This gear takes the drive of a toy truck from a row of upright spur gears to a crown gear on the axle. Heights are in mm above the shelf that it runs on.

Its spindle is a fixed steel pin of 0.8. The driving pinion stands 5.25 away and spans 2.0 to 3.3. It has 10 teeth, module 0.3, 20 degrees, shifted outward by 0.3 module, and must be geared down 2.5 to 1.

The crown gear has 22 teeth, made for a 10-tooth pinion of the same form. They span 0.45 to 1.1 in height, with tips 1.32 and roots 2.05 from the pin's axis. At stall they push back with 0.86 N.

A cover lies at 3.1, with a groove 2.8 wide and 0.5 deep across the pin. Speed is about 370 rpm, dry. 400,000 are needed each year.

With 10 teeth driving at 2.5 to 1, the wheel has 25, and (10 + 25) × 0.3 / 2 gives just the 5.25 mm available. Its teeth are shifted inward by 0.3 module to match the driver's outward shift.

Below the wheel hangs a pinion of 10 teeth, 2 mm long, so the wheel stands level with the driver and the pinion reaches the crown gear. With a wheel 0.9 mm thick the whole is 2.9 mm high and floats 0.2 mm between shelf and cover.

The pinion's root is the weak place. Its tooth is 0.44 mm thick there, 0.65 mm tall, and loaded over 0.65 mm: 6 × 0.86 × 0.65 / (0.65 × 0.44²) = 27 MPa. Acetal bears that and runs dry on the steel pin, in a 0.85 mm bore.

Wheel and pinion are one injection moulding, so they can't slip on each other. The gate sits on top beside the bore, where the cover's groove has room for a stub of up to 0.5 mm.

The part in FreeCAD (millimetres):

```python
"""Last gear. z = 0 is the wheel's underside, 2.1 above the shelf at mid-float; the pinion hangs below it."""

from math import acos, cos, pi, radians, sin, tan
import FreeCAD as App
import Part
from FreeCAD import Vector

LEAD = 0.1  # the bore's lead-in
MODULE, PRESSURE_ANGLE, SHIFT, BACKLASH = 0.3, radians(20), 0.3, 0.06
PINION_TEETH = 10
WHEEL_TEETH = 25
GEAR_T = 0.9
GEAR_BORE = 0.85
LAST_PINION_L = 2


def polar(radius, angle):
    return Vector(radius * cos(angle), radius * sin(angle), 0)


def tooth_angle(count, shift, radius):
    """Half the angle that an involute tooth fills at that radius."""
    pitch = MODULE * count / 2
    pressure = acos(min(pitch * cos(PRESSURE_ANGLE) / radius, 1))
    involute = lambda a: tan(a) - a
    return (pi / 2 + 2 * shift * tan(PRESSURE_ANGLE)) / count - BACKLASH / 4 / pitch + involute(PRESSURE_ANGLE) - involute(pressure)


def teeth(count):
    """A spur gear's outline with a tooth on +x; pinions are shifted out, wheels in."""
    shift, addendum = (SHIFT, 0.9) if count < 17 else (-SHIFT, 1)
    pitch = MODULE * count / 2
    root, tip = pitch - MODULE * (1.25 - shift), pitch + MODULE * (addendum + shift)
    start = max(root, pitch * cos(PRESSURE_ANGLE))
    radii = (start, (start + tip) / 2, tip)
    edges = []
    for k in range(count):
        point = lambda r, s, k=k: polar(r, 2 * pi * k / count + s * tooth_angle(count, shift, r))
        if start > root:
            edges.append(Part.LineSegment(point(root, -1), point(start, -1)).toShape())
        edges.append(Part.Arc(*[point(r, -1) for r in radii]).toShape())
        edges.append(Part.LineSegment(point(tip, -1), point(tip, 1)).toShape())
        edges.append(Part.Arc(*[point(r, 1) for r in reversed(radii)]).toShape())
        if start > root:
            edges.append(Part.LineSegment(point(start, 1), point(root, 1)).toShape())
        edges.append(Part.LineSegment(point(root, 1), point(root, -1, k + 1)).toShape())
    return Part.Face(Part.Wire(edges))


length = -LAST_PINION_L

wheel = teeth(WHEEL_TEETH).extrude(Vector(0, 0, GEAR_T))
pinion = teeth(PINION_TEETH).extrude(Vector(0, 0, length))
gear = wheel.fuse(pinion).removeSplitter()

bottom = Vector(0, 0, length)
gear = gear.cut(Part.makeCylinder(GEAR_BORE / 2, GEAR_T - length, bottom))
gear = gear.cut(Part.makeCone(GEAR_BORE / 2 + LEAD, GEAR_BORE / 2, LEAD, bottom))

result = gear
Part.show(result)
```
